Needed: 5,400,000 rolling elements a year for a tapered roller bearing, each running between an inner raceway at 16° and an outer one at 22° to the bearing's axis, both from one apex on that axis. Distances from the apex along the inner raceway are 99.5 mm to a low retaining shoulder, 100.5 to 117.7 mm for the ground track, and 118.47 mm to a guide face, which stands 2.5 mm high at 89.6° to the track and is relieved over its lowest 0.65 mm. The element carries up to 4.8 kN across its sides, is pushed against the guide face with 0.5 kN while sliding on it, and spins at up to 13,700 rpm in gear oil at 130 °C.

The raceways open by 6°, so the roller tapers 3° a side. Reaching the guide face makes it 12.4 mm across at the large end. A length of 18.5 mm leaves about 0.4 mm at the retaining shoulder.

Millions a year mean cold heading from 100Cr6 wire; the taper is the die's draft. Tumbling, hardening to 61 HRC and grinding follow.

The large end is a sphere of 110 mm radius. It meets the guide face 110 × sin 2.6° = 5.0 mm from the roller's axis, between the 0.7 mm corner, which starts at about 5.5 mm, and the recess, which ends at 3.2 mm. An oil film can form there. The recess, 6.4 mm wide and 0.6 mm deep, is left by the heading punch and stays unground.

The side is crowned by 6 microns, so that 4.8 kN doesn't bear on its ends.

The model, in FreeCAD:

```python
"""Roller. It stands on its small end."""

import FreeCAD as App
import Part
from FreeCAD import Vector
from math import radians, sqrt, tan

CUP_ANGLE = 22
CONE_ANGLE = 16
CROWN = 0.006  # each raceway and each roller falls away toward its ends, so that no edge bears
ROLLER_D, ROLLER_CORNER_R = 12.4, 0.7
ROLLER_LENGTH = 18.5
ROLLER_END_R = 110  # the sphere that slides on the rib
RECESS_D, RECESS_DEPTH, RECESS_ANGLE, RECESS_R = 6.4, 0.6, 35, 0.5
TAPER = (CUP_ANGLE - CONE_ANGLE) / 2
LARGE_END = ROLLER_D / 2 / tan(radians(TAPER))
SMALL_END = LARGE_END - ROLLER_LENGTH
END_CENTRE = LARGE_END - sqrt(ROLLER_END_R**2 - ROLLER_D**2 / 4)
ROLLER_SMALL_D = 2 * SMALL_END * tan(radians(TAPER))


def roller_end(r):
    """The point at radius r on a roller's spherical end."""
    return Vector(r, 0, END_CENTRE - SMALL_END + sqrt(ROLLER_END_R**2 - r**2))


def toward(start, target, distance):
    """The point at a distance from start, in the direction of target."""
    return start + (target - start).normalize() * distance


lip = roller_end(RECESS_D / 2)
floor = lip.z - RECESS_DEPTH
small = Vector(ROLLER_SMALL_D / 2 - CROWN, 0, 0)
large = roller_end(ROLLER_D / 2 - CROWN)
foot = Vector(RECESS_D / 2 - RECESS_DEPTH * tan(radians(RECESS_ANGLE)), 0, floor)

# rolling face
chord = large - small
outward = Vector(chord.z, 0, -chord.x).normalize()
crown_mid = (small + large) * 0.5 + outward * CROWN
crown = Part.Circle(small, crown_mid, large)
crown_centre, crown_r = crown.Center, crown.Radius

# corner at the small end, tangent to the flat end and the rolling face
inner_r = crown_r - ROLLER_CORNER_R
small_centre = Vector(
    crown_centre.x + sqrt(inner_r**2 - (ROLLER_CORNER_R - crown_centre.z) ** 2),
    0,
    ROLLER_CORNER_R,
)
small_start = Vector(small_centre.x, 0, 0)
small_end = toward(crown_centre, small_centre, crown_r)

# corner at the large end, tangent to the rolling face and the sphere
sphere_centre = Vector(0, 0, END_CENTRE - SMALL_END)
between = sphere_centre - crown_centre
span = between.Length
along = (inner_r**2 - (ROLLER_END_R - ROLLER_CORNER_R) ** 2 + span**2) / (2 * span)
across = sqrt(inner_r**2 - along**2)
u = between * (1 / span)
large_centre = crown_centre + u * along + Vector(-u.z, 0, u.x) * across
large_start = toward(crown_centre, large_centre, crown_r)
large_end = toward(sphere_centre, large_centre, ROLLER_END_R)

# corner at the foot of the recess
setback = RECESS_R * tan(radians(90 - RECESS_ANGLE) / 2)
foot_start = toward(foot, lip, setback)
foot_end = Vector(foot.x - setback, 0, floor)
foot_centre = foot_end + Vector(0, 0, RECESS_R)

profile = [
    Part.LineSegment(lip, foot_start),
    Part.Arc(foot_start, toward(foot_centre, foot, RECESS_R), foot_end),
    Part.LineSegment(foot_end, Vector(0, 0, floor)),
    Part.LineSegment(Vector(0, 0, floor), Vector(0, 0, 0)),
    Part.LineSegment(Vector(0, 0, 0), small_start),
    Part.Arc(small_start, toward(small_centre, small, ROLLER_CORNER_R), small_end),
    Part.Arc(small_end, crown_mid, large_start),  # rolling face
    Part.Arc(large_start, toward(large_centre, large, ROLLER_CORNER_R), large_end),
    Part.Arc(large_end, roller_end((large_end.x + lip.x) / 2), lip),  # large end
]

section = Part.Face(Part.Wire([curve.toShape() for curve in profile]))

result = section.revolve(Vector(0, 0, 0), Vector(0, 0, 1), 360)
Part.show(result)
```
